We need the idler gear for the slow stage of a wheel gearbox. Three of them sit between a 30-tooth sun and a 72-tooth ring, both module 1 with a 20° pressure angle, on fixed pins 25.5 mm from the axle. Each pin is 8.01 mm in diameter and carries a caged row of 1.5 mm needles, 13 mm long, that run straight on the gear. The slot for each gear is 14.2 mm long along the pin, and a 0.5 mm thrust washer goes at each end.

At peak each mesh pushes with 486 N, so the pin sees 972 N, and the gear turns on it at up to 813 rpm in both directions. Grease for life. Total lost motion in the gearbox is tight, so keep play small. That makes 6,000 a year.

The centre distance settles the teeth: 2 x 25.5 - 30 = 21. An idler's teeth bend both ways each turn and its bore is a needle track, so both need a hard skin over a tough core. I use 16MnCr5, turned, hobbed, carburised and ground.

The slot less two washers leaves 13.2 mm. A face 13 mm wide uses it and keeps 0.2 mm of float. At 486 N the root stress is about 486 / (13 x 1) x 3.7 = 140 MPa, low for this steel.

The bore is 8.01 + 2 x 1.5 + 0.02 = 11.03 mm, ground after hardening so that the needle play really is 0.02. The wall from bore to tooth root is 3.7 mm. Teeth are thinned by 0.03 mm, enough to run freely without spending the lost-motion budget. Chamfers of 0.3 mm keep the edges off the washers.

The model, in build123d:

```python
"""Second planet."""

from math import acos, cos, degrees, hypot, pi, radians, sin, tan
from build123d import *

def polar(r, angle):
    return r * cos(radians(angle)), r * sin(radians(angle))


MODULE, PRESSURE_ANGLE, BACKLASH = 1, 20, 0.03
PLANET2_TEETH = 21
PLANET2_W = 13
PIN1_D = 6
PIN2_D = 8.01
NEEDLE_D, NEEDLE_PLAY = 1.5, 0.02  # on the diameter; each planet's bore is ground to suit its pin
PLANET1_BORE, PLANET2_BORE = (pin + 2 * NEEDLE_D + NEEDLE_PLAY for pin in (PIN1_D, PIN2_D))


def tip_d(teeth):
    return MODULE * (teeth + 2)


def sleeve(bore, d, length, edge=0.0):
    return [(bore, 0, edge), (d, 0, edge), (d, length, edge), (bore, length, edge)]


SECOND_PLANET = sleeve(PLANET2_BORE, tip_d(PLANET2_TEETH), PLANET2_W, 0.3)


def corners(profile):
    """The (radius, z) corners of a profile, with its chamfers."""
    plain, points = [(p[0] / 2, p[1]) for p in profile], []
    for k, (r, z) in enumerate(plain):
        size = profile[k][2] if len(profile[k]) > 2 else 0
        if not size:
            points.append((r, z))
            continue
        for to_r, to_z in (plain[k - 1], plain[(k + 1) % len(plain)]):
            share = size / hypot(to_r - r, to_z - z)
            points.append((r + (to_r - r) * share, z + (to_z - z) * share))
    return points


def half_section(profile):
    with BuildSketch(Plane.XZ) as outline:
        Polygon(*corners(profile), align=None)
    return outline.sketch


def gear_outline(teeth, root_d, outer_d, thinning):
    """Involute teeth between two diameters, the first on +x."""
    pressure = radians(PRESSURE_ANGLE)
    base, root, tip = MODULE * teeth / 2 * cos(pressure), root_d / 2, outer_d / 2

    def half_angle(r):
        roll = acos(min(base / r, 1))
        return degrees((pi / 2 - thinning / MODULE) / teeth + tan(pressure) - pressure - tan(roll) + roll)

    foot = max(base, root)
    radii = (foot, (foot + tip) / 2, tip)
    step, edges = 360 / teeth, []
    for middle in (k * step for k in range(teeth)):
        for side in (-1, 1):
            edges.append(Edge.make_three_point_arc(*[polar(r, middle + side * half_angle(r)) for r in radii]))
            if foot > root:
                edges.append(Edge.make_line(*[polar(r, middle + side * half_angle(foot)) for r in (root, foot)]))
        edges.append(Edge.make_three_point_arc(*[polar(tip, middle + side * half_angle(tip)) for side in (-1, 0, 1)]))
        edges.append(Edge.make_three_point_arc(*[polar(root, middle + a) for a in (half_angle(foot), step / 2, step - half_angle(foot))]))
    return Face(Wire(edges))


def tooth_gaps(teeth, z=0):
    """What the hob takes from a blank."""
    gear = gear_outline(teeth, MODULE * (teeth - 2.5), tip_d(teeth) + 0.1, BACKLASH)
    return Pos(0, 0, z) * Face(Wire.make_circle(tip_d(teeth) / 2 + 1), [gear.outer_wire()])


profile = SECOND_PLANET
teeth = PLANET2_TEETH
width = PLANET2_W

with BuildPart() as gear:
    revolve(half_section(profile), Axis.Z)
    extrude(tooth_gaps(teeth), width, dir=(0, 0, 1), mode=Mode.SUBTRACT)

result = gear.part
```
